The middle of an actuator housing has to hold a gear motor and take a lead screw's thrust. The datum is the gearbox's front face, with the shaft pointing down.

Above it: the motor, 12 × 10 mm in section and 24 mm long, and a cap with an internal M18 × 0.5 thread, 19.5 mm outside, whose rim lies 19.5 mm up. The gearbox has a 4 mm boss 0.8 mm high, and two M1.6 threads 9 mm apart in a plate 1.5 mm thick with gears right behind it. The screws are M1.6 × 3, with 3 mm heads.

Below it: a thrust bearing of 12 mm diameter, its back 3.5 mm down, which needs about 0.5 mm of free room all round; then a nose with an external M14 × 0.5 thread on a spigot 5 mm long, 16 mm outside, whose shoulder lies 15 mm down.

The thrust is up to 242 N, and the motor's torque 0.1 N m. Yearly number: 400.

Bearing and gearbox sit back to back, so a bulkhead 3.5 mm thick between them does both jobs: thrust goes into it from below and the motor is screwed to its upper side. The barrel is turned from 6061-T6, then milled and anodised.

A reamed 4.02 mm hole centres the gearbox by its boss. A milled pocket, 0.15 mm larger than the gearbox, clocks it so that its threads lie over the screw holes and the torque cannot turn it. The screw heads sink into pockets from below, leaving 1.5 mm of wall. A 3 mm screw then fills the 1.5 mm plate and stops short of the gears.

The motor's corners need 15.6 mm, so the room above is 16 mm. That leaves 0.65 mm of wall at the relief under the M18 thread: 242 N on 34 mm² is 7 MPa. Below, a 13 mm bore gives the bearing its free room. Outside, the barrel tapers from 19.5 to 16 mm to meet the nose.

CAD program (build123d, mm):

```python
"""Barrel. z points up, and z = 0 lies 31.5 mm above the gearbox's front face."""

from math import radians, tan
from build123d import *

LEAD_IN = 0.3
CASE_D = 19.5
CAP_SEAM = -12
NOSE_SEAM = -46.5
TAPER_START = -19
NOSE_D = 16
CAP_THREAD_D = 18
NOSE_THREAD_D = 14
SPIGOT_L = 5
RELIEF_W = 1.5
RELIEF_DEPTH = 0.35
MOTOR_Z = -31.5
MOTOR_ROOM_D, MOTOR_ROOM_Z = 16, -28
MOTOR_W, MOTOR_H = 12, 10  # N20 face: two M1.6 threads 9 apart, 4 mm boss, 3 mm D shaft
MOTOR_SCREWS_APART = 9
MOTOR_KEY_PLAY = 0.15  # of the gearbox in the pocket that clocks it
MOTOR_CORNER_AT, MOTOR_CORNER_D = (3.5, 4.2), 5  # reliefs for the gearbox's corners
MOTOR_SCREW_GRIP = 1.5  # the screws fill the gearbox's 1.5 mm plate and stop short of its gears
MOTOR_SCREW_CLEAR = 1.8
MOTOR_SCREW_POCKET = 3.3
BULKHEAD_T = 3.5
BULKHEAD_BORE = 4.02  # reamed: it centres the motor by its boss
UPPER_D = 12
BEARING_FLOAT = 0.5  # free room all round the thrust bearing, which takes no side load
SIDES = (1, -1)
UPPER_BEARING_TOP = MOTOR_Z - BULKHEAD_T
UPPER_ROOM_D = UPPER_D + 2 * BEARING_FLOAT
NOSE_THREAD_TOP = NOSE_SEAM + SPIGOT_L + RELIEF_W
ON_FLOOR = (Align.CENTER, Align.CENTER, Align.MIN)
HANGING = (Align.CENTER, Align.CENTER, Align.MAX)


def drill_point(d):
    """The length of a 118 degree drill's point."""
    return d / 2 / tan(radians(59))


def motor_pocket_outline():
    """Clocks the gearbox, so that its threads lie over the screw holes."""
    with BuildSketch() as pocket:
        Rectangle(MOTOR_H + MOTOR_KEY_PLAY, MOTOR_W + MOTOR_KEY_PLAY)
        with GridLocations(2 * MOTOR_CORNER_AT[0], 2 * MOTOR_CORNER_AT[1], 2, 2):
            Circle(MOTOR_CORNER_D / 2)
    return pocket.sketch


r, spigot, relief = CASE_D / 2, CAP_THREAD_D / 2, CAP_THREAD_D / 2 - RELIEF_DEPTH
top = CAP_SEAM + SPIGOT_L
with BuildPart() as barrel:
    with BuildSketch(Plane.XZ):
        with BuildLine():
            wall = Polyline((NOSE_D / 2, NOSE_SEAM), (NOSE_THREAD_D / 2, NOSE_SEAM), (NOSE_THREAD_D / 2, NOSE_THREAD_TOP),
                            (UPPER_ROOM_D / 2, NOSE_THREAD_TOP), (UPPER_ROOM_D / 2, UPPER_BEARING_TOP), (BULKHEAD_BORE / 2, UPPER_BEARING_TOP),
                            (BULKHEAD_BORE / 2, MOTOR_ROOM_Z - drill_point(MOTOR_ROOM_D - BULKHEAD_BORE)), (MOTOR_ROOM_D / 2, MOTOR_ROOM_Z),
                            (MOTOR_ROOM_D / 2, top), (spigot - LEAD_IN, top), (spigot, top - LEAD_IN), (spigot, CAP_SEAM + RELIEF_W),
                            (relief, CAP_SEAM + RELIEF_W), (relief, CAP_SEAM), (r, CAP_SEAM), (r, TAPER_START))
            TangentArc((r, TAPER_START), (NOSE_D / 2, NOSE_SEAM), tangent=wall % 1)
        make_face()
    revolve(axis=Axis.Z)
    extrude(Plane.XY.offset(MOTOR_Z) * motor_pocket_outline(), MOTOR_ROOM_Z - MOTOR_Z, mode=Mode.SUBTRACT)
    with Locations((0, 0, MOTOR_Z)):
        Cone(BULKHEAD_BORE / 2, BULKHEAD_BORE / 2 + LEAD_IN, LEAD_IN, align=HANGING, mode=Mode.SUBTRACT)
    with Locations(*[(0, side * MOTOR_SCREWS_APART / 2, MOTOR_Z - MOTOR_SCREW_GRIP) for side in SIDES]):
        Cylinder(MOTOR_SCREW_CLEAR / 2, MOTOR_SCREW_GRIP, align=ON_FLOOR, mode=Mode.SUBTRACT)
        Cylinder(MOTOR_SCREW_POCKET / 2, BULKHEAD_T, align=HANGING, mode=Mode.SUBTRACT)

result = barrel.part
```
